Datum: the foot of the meter's centre line, on the wall; x across, y up, z outward.

- Covers the wiring of a wall-mounted energy meter. Installers remove it; it must be sealable and finger-safe.
- Ten leads up to 6 mm² arrive from below at x ±48, -38, -28, ±16, -6, 4, 26 and 36, z 10. Their entries are at y 8.
- Signal cables may come at x ±60, but not on every meter.
- Threaded M4 inserts at x ±73, y 16.5, flush in a flat ledge at z 50.
- Two captive sealing screws, 25 mm long: 8 mm head, 3.55 mm neck, 7 mm of M4 thread at the tip, wire hole 1.6 mm above the head's underside.
- The case is 163 mm wide up to y 57.5, then 170 mm. Its front cover begins at y 38.5 and reaches z 75.
- Must hide two screws at x ±73, y 31.5.
- Flame retardant; 50,000 a year.

The cover is a deep hood in flame-retardant polycarbonate, with 2.5 mm walls and 1 degree of draft. Two arms wrap the narrow part of the case, so the hood is 170.6 mm wide and looks continuous with the case above. It hides the lower case screws.

Each lead has its own slot, 6.5 mm wide at the rim and reaching z 13.5, too narrow for a finger. The signal exits are closed by webs, 0.6 mm thick at the rim and 1 mm at the top, broken out only when needed.

Tubes carry the screw force straight to the ledge round the inserts. Their seats, at z 69, are 2.5 mm thick with 3.7 mm holes: the necks turn freely, but the M4 tips are caught. Home, 6 mm of thread is engaged.

A 1.6 mm hole in each tube's outer side lines up with the screw's wire holes, and grooves lead the wire in and out. Two slides form these holes; everything else pulls straight.

The part in build123d (millimetres):

```python
"""Terminal cover."""

from build123d import *

ADD, CUT = Mode.ADD, Mode.SUBTRACT
SIDES = (-1, 1)
HALF, HEIGHT, FRONT = 85, 220, 75
WALL, DRAFT, RIB_DRAFT, SHUT_OFF = 2.5, 1, 0.5, 3
RIM = 50
SEAM = 38.5
SHOULDER = 57.5
HOOD_HALF = 85.3
FOOT_R = 11
HOOD_R = 6
WIRE_SLOT, WEB_T = (6.5, 13.5), 0.6  # width and top of a slot for 6 mm2; webs that break out
SIGNAL_EXITS, SIGNAL_SLOT = [s * 60 for s in SIDES], (8, 14.5)  # shut until broken out
HOOD_SCREWS = [(s * 73, 16.5) for s in SIDES]
HOOD_SEAT = 69
CROSS_Z = 1.6
CAPTIVE_HOLE = 3.7
WIRE_HOLE = 1.6
POLE_PITCH, PHASES, NEUTRAL = 10, [-38 + 32 * k for k in range(3)], 48
POLES = [x + k * POLE_PITCH for x in PHASES for k in (-1, 0, 1)] + [NEUTRAL]


def span(x0, x1, y0, y1, r=0, grow=0, mode=ADD):
    """A rectangle by its edges."""
    size = (abs(x1 - x0) + 2 * grow, abs(y1 - y0) + 2 * grow)
    with Locations(((x0 + x1) / 2, (y0 + y1) / 2)):
        return RectangleRounded(*size, r, mode=mode) if r else Rectangle(*size, mode=mode)


def rise(z0, z1, taper=DRAFT, mode=ADD, sketch=None):
    """Extrudes the sketch from z0 to z1, narrowing by the draft."""
    body = extrude(sketch, amount=abs(z1 - z0), taper=taper, mode=Mode.PRIVATE)
    add(Pos(0, 0, z0) * (body if z1 > z0 else body.mirror(Plane.XY)), mode=mode)


def pad(x0, x1, y0, y1, z0, z1, r=0, taper=DRAFT, mode=ADD):
    """A drafted pad or pocket."""
    with BuildSketch() as plan:
        span(x0, x1, y0, y1, r)
    rise(z0, z1, taper, mode, plan.sketch)


def posts(places, d, z0, z1, taper=RIB_DRAFT, mode=ADD):
    """Drafted round bosses or holes."""
    with BuildSketch() as plan, Locations(*places):
        Circle(d / 2)
    rise(z0, z1, taper, mode, plan.sketch)


def rod(start, way, d, length, mode=ADD):
    """A pin or hole across the piece."""
    add(Solid.make_cylinder(d / 2, length, Plane(start, z_dir=way)), mode=mode)


def arches(xs, width, top, y0, y1, mode=ADD):
    """Round-topped slots that rise from the terminal cover's rim."""
    with BuildPart(mode=Mode.PRIVATE) as arch:
        pad(-width / 2, width / 2, y0, y1, WALL, top, taper=SHUT_OFF)
        fillet(arch.edges().group_by(Axis.Z)[-1].filter_by(Axis.Y), width / 2 - 0.8)
    add([Pos(x, 0) * arch.part for x in xs], mode=mode)


def hood_form(t):
    """The terminal cover's outside (t = 0), or the room in it (t = WALL); its face falls away toward the foot."""
    with BuildPart() as form:
        pad(-HOOD_HALF + t, HOOD_HALF - t, t, 2 * SHOULDER, WALL, FRONT + 1, FOOT_R - t)
        with BuildSketch(Plane.YZ):
            with BuildLine():
                crown = JernArc((25, FRONT - t), (-1, 0), 120 - t, 15)
                Polyline(crown @ 1, ((crown @ 1).X, 0), (HEIGHT, 0), (HEIGHT, FRONT - t), crown @ 0)
            make_face()
        extrude(amount=HALF + 1, both=True, mode=Mode.INTERSECT)
        fillet(form.edges().filter_by(Axis.Y).group_by(Axis.Z)[-1], HOOD_R - t)
    return form.part


def hood_cutout():
    """Between its arms, where the cover's foot shows, and beyond their ends."""
    with BuildPart() as cutout:
        pad(-HOOD_HALF + WALL, HOOD_HALF - WALL, SEAM - 1.4, HEIGHT, WALL, FRONT + 1)
        pad(-HALF - 7, HALF + 7, SHOULDER - 4.5, HEIGHT, WALL, FRONT + 1, taper=SHUT_OFF)
    return cutout.part


wire_z = HOOD_SEAT + CROSS_Z
with BuildPart() as hood:
    add(hood_form(0))
    with BuildPart(mode=CUT):  # the room, less the screw tubes and the troughs behind the seal wire's grooves
        add(hood_form(WALL))
        posts(HOOD_SCREWS, 13, FRONT, RIM, mode=CUT)
        for s, (x, y) in zip(SIDES, HOOD_SCREWS):
            pad(x - s * 21.8, s * HALF, y - 3.5, y + 3.5, FRONT, wire_z - 2.8, mode=CUT)
    add(hood_cutout(), mode=CUT)
    posts(HOOD_SCREWS, 9.5, FRONT, HOOD_SEAT, mode=CUT)
    posts(HOOD_SCREWS, 9, RIM, HOOD_SEAT - WALL, mode=CUT)
    posts(HOOD_SCREWS, CAPTIVE_HOLE, RIM, FRONT, 0, CUT)
    for s, (x, y) in zip(SIDES, HOOD_SCREWS):
        pad(x - s * 20, x, y - 1.5, y + 1.5, FRONT, wire_z - 1, mode=CUT)
        pad(x + s * 6.5, s * (HALF + 3), y - 2, y + 2, FRONT, wire_z - 1, r=1.5, mode=CUT)
        rod((x, y, wire_z), (s, 0, 0), WIRE_HOLE, 8, CUT)
    # One slot for each wire; thin webs break out for the signal cables
    arches(POLES, *WIRE_SLOT, -1, 2 * WALL, CUT)
    arches(SIGNAL_EXITS, *SIGNAL_SLOT, WEB_T, 2 * WALL, CUT)

result = hood.part
```
